Forklift drivers pick up our diesel generator set on two tines of 150 x 50 mm. Design the pocket that takes one tine right through the base, from either long side.

Measure from the ground and the set's lengthwise centre line. The pocket crosses two upright rail webs, 4 mm thick, whose inner faces lie 411 mm either side of the centre. The rails' feet end at 475 mm, and the pocket must not stand out past them. A sheet floor lies on top of it, with its underside 152 mm above the ground. Along the set, the fuel tank's cradle stands at least 101 mm from the pocket's middle.

Each pocket takes half of a 12 kN lift, at worst at mid-span, with a factor of two against yield. It works outdoors, in mud and rain. We need two per set, 600 a year.

A closed section guides the tine and carries the load in one piece, so the pocket is a tube of 200 x 70 x 3 mm in S235. Hollow section isn't stocked in that size, so I fold two channels, 200 mm wide and 35 mm high, from 3 mm sheet. They are butt-welded along their whole length at mid-height, where bending pulls least, and the seams are ground flush outside to pass the webs and the cradle. Inside it measures 194 x 64 mm, which leaves a 150 x 50 mm tine 44 mm of play sideways and 14 mm in height.

With 6 kN at the middle of the 822 mm between the webs, the moment is 6,000 × 822 / 4 = 1.23 million N mm. Over a section modulus of about 41,000 mm³ that is 30 MPa, far below the 117 MPa that a factor of two allows. The pressure of a tine's edge on the 3 mm wall is a separate matter, and needs a test.

At 900 mm long, the tube stands 35 mm out of each web, so it can be welded all round from outside. Its ends still stay 25 mm inside the rails' feet. The cut edges are broken by 0.3 mm, because hands meet them, and the tube is powder coated.

The part in CadQuery (millimetres):

```python
"""Fork tube.

x runs along the set from the tube's middle, y across it from the set's centre line.
z = 0 is the tube's middle, 117 mm above the ground.
"""

import cadquery as cq

PLATE = 4
EDGE_BREAK = 0.3  # brushed onto the cut edges that a hand meets
FORK_W = 200
FORK_H = 70
FORK_WALL = 3
FORK_HALF = 450

bore = (
    cq.Workplane("XY")
    .box(FORK_W - 2 * FORK_WALL, 2 * FORK_HALF, FORK_H - 2 * FORK_WALL)
    .edges("|Y")
    .fillet(2 * PLATE - FORK_WALL)
)

piece = (
    cq.Workplane("XY")
    .box(FORK_W, 2 * FORK_HALF, FORK_H)
    .edges("|Y")
    .fillet(2 * PLATE)
    .cut(bore)
    .faces("<Y or >Y")
    .edges()
    .chamfer(EDGE_BREAK)
)

result = piece
```
